Players of a boxing toy keep score on a small bar lying on the table. A slider runs along it and must click at 0 to 6. It must not come off at the ends, and several bars should join end to end.

The slider exists. Its centre, and the deck on which it rides, are the datum; mm.
- It is 15 long, with its plate 0.2 above the deck and 1.4 thick.
- Its skirts are 21.4 apart inside. They hang to 4.7 below the deck's top, and hooks on them, 6 long at the middle of the slider's length, grip under the deck's edges from 2.7 below its top.
- A sprung conical nib, 2.2 across at deck level, dips 0.6 into the deck. It sits 3 toward the zero end and 4 to the right, looking from zero toward six.
- A window in its plate shows the score mark below. It is 7 long, centred on the slider's length, and reaches from 1.5 to 8.3 to the left.

Only a finger loads it. Indoor use, 40,000 a year.

The slider's hooks need air below the deck, so the bar is a low bridge. The deck is 2.5 mm thick and 21 mm wide, and stands 3 mm above the table on its two ends. The skirts then clear the table by 0.8 mm.

Seven conical dimples, 2.4 mm across and 0.8 mm deep, sit 8.5 mm apart. The slider travels 51 mm and the whole bar is 87 mm long.

Each end stops the slider differently. At zero a block wider than the deck meets the skirts. At six a raised wall meets the slider's plate. The slider snaps on from above.

To join bars, the near end has a 3 mm thick tab with two 3 mm holes. The far end is raised by the same 3 mm and has two pegs below, at a pitch of 79.5 mm.

It is one ABS injection moulding, parted under the deck. Slots and marks go straight down and cost nothing extra.

The stop at six is only a wall, 1.5 mm thick and 2.2 mm high. If the whole far end were that high, it would be solid for 4.7 mm, nearly twice the deck, so its top would sink and it would cool slowly. Instead the deck runs on to the far end, and the pegs hang from its 2.5 mm. A faint sink can still show above each 3 mm peg; it doesn't touch the slider or the joint.

The model, in CadQuery:

```python
"""Score bar.

The origin is on the table, at the middle of the near end's edge; x runs toward six and z up.
At score 0 the slider's centre is at x = 20, y = 0; the deck's top is at z = 5.5.
"""

import math
import cadquery as cq

DRAFT, PIN_DRAFT = 1.0, 0.6
LEAD_IN = 0.3
PRESS = 0.02
CRUSH = 0.2
PEG = 3
COUNTER_LENGTH = 87
COUNTER_HALF = 10.5
DECK_LOW = 3
DECK_TOP = 5.5
COUNTER_PITCH, COUNTER_PEG = 79.5, (4, 6)
SCORE_ZERO = 20
SCORE_STEP = 8.5
TOP_SCORE = 6
SLIDER_HALF = 7.5


def tan(degrees):
    return math.tan(math.radians(degrees))


def rect(u0, v0, u1, v1):
    return [(u0, v0), (u1, v0), (u1, v1), (u0, v1)]


def outline(points, height, inset=0, radius=0):
    """A closed wire with rounded corners, drawn inset from the points (convex, counterclockwise)."""
    corners = [cq.Vector(x, y, height) for x, y in points]
    count = len(corners)
    ways = [(corners[(k + 1) % count] - corners[k]).normalized() for k in range(count)]
    inward = [cq.Vector(-w.y, w.x, 0) for w in ways]
    corners = [c + (inward[k - 1] + inward[k]) * (inset / (1 + inward[k - 1].dot(inward[k]))) for k, c in enumerate(corners)]
    if not radius:
        return cq.Wire.makePolygon(corners, close=True)
    runs = []
    for k, corner in enumerate(corners):
        turn = ways[k - 1].getAngle(ways[k])
        leg = min((radius - inset) * math.tan(turn / 2), 0.48 * (corner - corners[k - 1]).Length, 0.48 * (corner - corners[(k + 1) % count]).Length)
        crown = corner + (ways[k] - ways[k - 1]).normalized() * (leg * math.tan(turn / 4))
        runs.append((corner - ways[k - 1] * leg, crown, corner + ways[k] * leg))
    edges = []
    for run, following in zip(runs, runs[1:] + runs[:1]):
        edges.append(cq.Edge.makeThreePointArc(*run))
        edges.append(cq.Edge.makeLine(run[-1], following[0]))
    return cq.Wire.assembleEdges(edges)


def drafted(points, start, end, edge=0, radius=0):
    """A drafted extrusion, full size at start, with its far edge chamfered."""
    way, lean = math.copysign(1, end - start), tan(DRAFT) * (abs(end - start) - edge)
    wires = [outline(points, start, 0, radius), outline(points, end - way * edge, lean, radius)]
    if edge:
        wires.append(outline(points, end, lean + edge, radius))
    return cq.Workplane(obj=cq.Solid.makeLoft(wires, True))


def turned(at, top, steps):
    """A round bar; steps: (diameter, distance down from top)."""
    profile = [(0, -steps[0][1]), *((d / 2, -t) for d, t in steps), (0, -steps[-1][1])]
    return cq.Workplane("XZ").polyline(profile).close().revolve(360, (0, 0), (0, 1)).translate((at[0], at[1], top))


def pin(at, d, root, tip):
    """A drafted pin with a lead-in; it starts a little inside the face that carries it."""
    length = root - tip
    end = d - 2 * tan(PIN_DRAFT) * (length - LEAD_IN)
    return turned(at, root, [(d + tan(PIN_DRAFT), -0.5), (end, length - LEAD_IN), (end - 2 * LEAD_IN, length)])


def peg(at, d, root, tip):
    """A pin that presses into a socket of size d; two sharp ribs crush and take up the moulds' scatter."""
    length = root - tip

    def ribs(depth, sunk):
        crest = (d + CRUSH) / 2 - depth * tan(PIN_DRAFT) - sunk
        half = [(crest - 0.35, -0.35), (crest, 0), (crest - 0.35, 0.35)]
        points = half + [(-u, v) for u, v in reversed(half)]
        return outline([(at[0] + u, at[1] + v) for u, v in points], root - depth)

    crush = cq.Solid.makeLoft([ribs(-0.3, 0), ribs(length - 1, 0), ribs(length - 0.4, 0.2)], True)
    return pin(at, d + PRESS, root, tip).union(cq.Workplane(obj=crush))


def socket(at, d, mouth, floor, lead_in=LEAD_IN):
    """A drafted hole with a lead-in at its mouth."""
    depth, slope = mouth - floor, 2 * tan(PIN_DRAFT)
    return turned(at, mouth, [(d + 2 * lead_in, 0), (d - slope * lead_in, lead_in), (d - slope * depth, depth)])


SCORE_NIB_X = -3
SCORE_NIB_Y = -4

first, last = SCORE_ZERO - SLIDER_HALF - 0.05, SCORE_ZERO + TOP_SCORE * SCORE_STEP + SLIDER_HALF + 0.05

# the deck, which runs on over the pegs
deck = [
    (8.5, -COUNTER_HALF),
    (COUNTER_LENGTH - 2.5, -COUNTER_HALF),
    (COUNTER_LENGTH, -8),
    (COUNTER_LENGTH, 8),
    (COUNTER_LENGTH - 2.5, COUNTER_HALF),
    (8.5, COUNTER_HALF),
]
part = drafted(deck, DECK_LOW, DECK_TOP, 0.6)

block = rect(8, -COUNTER_HALF - 0.9, first, COUNTER_HALF + 0.9)
tab = [(0, -7), (2.5, -9.5), (9, -9.5), (9, 9.5), (2.5, 9.5), (0, 7)]
part = (
    part
    .union(drafted(block, DECK_LOW, 0, 0.3))
    .union(drafted(block, DECK_LOW, DECK_TOP + 0.1, 0.3))
    .union(drafted(tab, DECK_LOW, 0))
    # the stop at six: a thin wall, against sinks
    .union(drafted(rect(last, 1 - COUNTER_HALF, last + 1.5, COUNTER_HALF - 1), DECK_TOP - 0.5, DECK_TOP + 2.2, 0.3))
    .union(drafted(rect(COUNTER_PITCH - 2.3, -COUNTER_HALF, COUNTER_PITCH - 0.3, COUNTER_HALF), DECK_LOW, 0))
    .cut(drafted(rect(9.3, -COUNTER_HALF + 0.6, first - 1.3, COUNTER_HALF - 0.6), 0, DECK_LOW + 0.6))
)

for way in (1, -1):  # counters join end to end: the next one's tab lies under this one's far end
    part = part.cut(socket((COUNTER_PEG[0], way * COUNTER_PEG[1]), PEG, DECK_LOW, 0))
    part = part.union(peg((COUNTER_PITCH + COUNTER_PEG[0], way * COUNTER_PEG[1]), PEG, DECK_LOW, 0.2))

for y in (SCORE_NIB_Y + 3, SCORE_NIB_Y - 3):
    slot = rect(SCORE_ZERO - 3, y - 0.8, SCORE_ZERO + TOP_SCORE * SCORE_STEP + 3, y + 0.8)
    part = part.cut(drafted(slot, DECK_TOP, DECK_LOW, radius=0.7))

for k in range(TOP_SCORE + 1):
    x = SCORE_ZERO + k * SCORE_STEP
    part = part.cut(drafted(rect(x - 0.6, 2.5, x + 0.6, 8), DECK_TOP, DECK_TOP - 0.6))
    if k < TOP_SCORE:  # notches in the slot's edge
        notch = [(x - 0.6, SCORE_NIB_Y - 2.6), (x + 3, SCORE_NIB_Y - 2.6), (x + 1.2, SCORE_NIB_Y - 0.9)]
        part = part.cut(drafted(notch, DECK_TOP, DECK_LOW, radius=0.5))
    part = part.cut(turned((x + SCORE_NIB_X, SCORE_NIB_Y), DECK_TOP, [(2.4, 0), (0.8, 0.8)]))

result = part
```
